A robot's lift works by turning a ball nut with a toothed belt. This is the belt wheel on the nut's lower end.

Heights are from the nut's lower end face.
- Nut: Ø44.98 outside, with four M5 threads on a 36 circle in its end face. A Ø25 shaft slides through it.
- Belt: 5 mm GT, 15 wide, from −3 to +12, from a motor pulley with 28 teeth.
- The nut must reach 4,090 rpm; the motor may run at 6,000.
- Above: a fixed bracket at +21.
- Below: the rim of another turning pulley at −7, hollow inside Ø72.
- A flat steel ring, 1.5 thick, will lie under this part to carry the belt's lower edge.
- Peak torque 4.9 N m. The belt is fitted from below, before the ring.
- 400 a year.

The belt runs level with the end of the nut, not below it, so the wheel has to fit round the nut like a cup. That sets its size. With 32 teeth only 0.4 mm would remain between the tooth roots and the Ø45 seat. With 36 there is 3.6 mm, and the motor turns at 4,090 × 36/28 = 5,260 rpm, within its limit.

The seat is 17 mm deep, including a plain Ø51 collar 4 mm high above the teeth. The collar lengthens the grip on the nut and stays 4 mm under the bracket.

A 4 mm web closes the bottom. Four Ø5.5 holes take screws up into the nut's face, and the same screws can hold the belt's ring. The Ø27 hole clears the shaft by 1 mm all round.

I turn it from toothed 6061 bar, which keeps the spinning mass low, and hard anodise it for the belt. The seat is masked: a coating 0.03 mm thick would close it by as much, and the nut has only 0.02 mm of play in it.

The part in CadQuery (millimetres):

```python
"""Lift pulley. z = 0 is the belt's middle, 4.5 above the nut's lower end face."""

import math
import cadquery as cq

STROKE = 420
LEAD_IN = 0.5
CLEAR = {3: 3.4, 4: 4.5, 5: 5.5, 6: 6.6, 12: 13}
SHAFT_L = 680
SHAFT_END = 214
END_COLLAR_T = 10
BUMPER_T = 5
OVERTRAVEL = 4
NUT_INNER = 45
NUT_FACE_PCD = 36
SCREW_NUT_L = 55
SHAFT_SHOULDER = SHAFT_L - END_COLLAR_T
SCREW_FACE = SHAFT_END + SHAFT_SHOULDER - BUMPER_T - STROKE - OVERTRAVEL - SCREW_NUT_L  # the upper bumper stops on the ball nut
GT5 = dict(pitch=5, back=1.3, land=0.57, depth=2, root=1.5, tip=0.5)
GROOVE_FLARE = 10
LIFT_BELT = dict(GT5, teeth=134, small=28, large=36, width=15, z=404.5)  # pulls 170 N at the lift's peak, and bears 400
PULLEY_GRIP = 4
PULLEY_BORE = 27
LIFT_PULLEY = dict(belt=LIFT_BELT, hub=51, face=SCREW_FACE - LIFT_BELT["z"])


def polar(radius, count, start=0.0, centre=(0, 0)):
    return [(centre[0] + radius * math.cos(a), centre[1] + radius * math.sin(a)) for a in (math.radians(start + 360 * k / count) for k in range(count))]


def pitch_radius(belt, wheel):
    """wheel is "small" or "large"."""
    return belt[wheel] * belt["pitch"] / (2 * math.pi)


NUT_FACE_SCREWS = polar(NUT_FACE_PCD / 2, 4, 45)


def tip_radius(belt, wheel):
    return pitch_radius(belt, wheel) - belt["land"]


def face_width(belt):
    return belt["width"] + 2


def toothed(belt, wheel, z):
    """The section of GT pulley bar at height z, with a groove on +x."""
    tip, root, rounding = tip_radius(belt, wheel), belt["root"], belt["tip"]
    flare, count = math.radians(GROOVE_FLARE), belt[wheel]
    along = cq.Vector(math.cos(flare), math.sin(flare))
    across = cq.Vector(-math.sin(flare), math.cos(flare))
    centre = cq.Vector(tip - belt["depth"] + root, 0)

    # the upper flank, and the rounding between it and the tip circle
    low = centre + across * root
    base = centre + across * (root + rounding)
    run = math.sqrt((tip - rounding) ** 2 - base.dot(across) ** 2) - base.dot(along)
    pivot = base + along * run
    outward = pivot.normalized()
    high = pivot - across * rounding
    middle = pivot + (outward - across).normalized() * rounding
    mouth = outward * tip

    def at(x, y, k):
        a = 2 * math.pi * k / count
        return (x * math.cos(a) - y * math.sin(a), x * math.sin(a) + y * math.cos(a))

    section = cq.Workplane("XY", origin=(0, 0, z)).moveTo(mouth.x, -mouth.y)
    for k in range(count):
        section = (
            section.threePointArc(at(middle.x, -middle.y, k), at(high.x, -high.y, k))
            .lineTo(*at(low.x, -low.y, k))
            .threePointArc(at(centre.x - root, 0, k), at(low.x, low.y, k))
            .lineTo(*at(high.x, high.y, k))
            .threePointArc(at(middle.x, middle.y, k), at(mouth.x, mouth.y, k))
            .threePointArc(at(tip, 0, k + 0.5), at(mouth.x, -mouth.y, k + 1))
        )
    return section.close()


pulley = LIFT_PULLEY

half = face_width(pulley["belt"]) / 2
wheel = (
    toothed(pulley["belt"], "large", -half)
    .extrude(2 * half)
    .faces(">Z")
    .workplane()
    .circle(pulley["hub"] / 2)
    .extrude(PULLEY_GRIP)
)

# the nut's seat, with a lead-in at its mouth
wheel = (
    wheel.faces(">Z")
    .workplane()
    .hole(NUT_INNER, half + PULLEY_GRIP - pulley["face"])
    .faces(">Z")
    .edges(cq.selectors.RadiusNthSelector(0))
    .chamfer(LEAD_IN)
)

wheel = (
    wheel.faces(">Z")
    .workplane()
    .hole(PULLEY_BORE)
    .pushPoints(NUT_FACE_SCREWS)
    .hole(CLEAR[5])
)

result = wheel
```
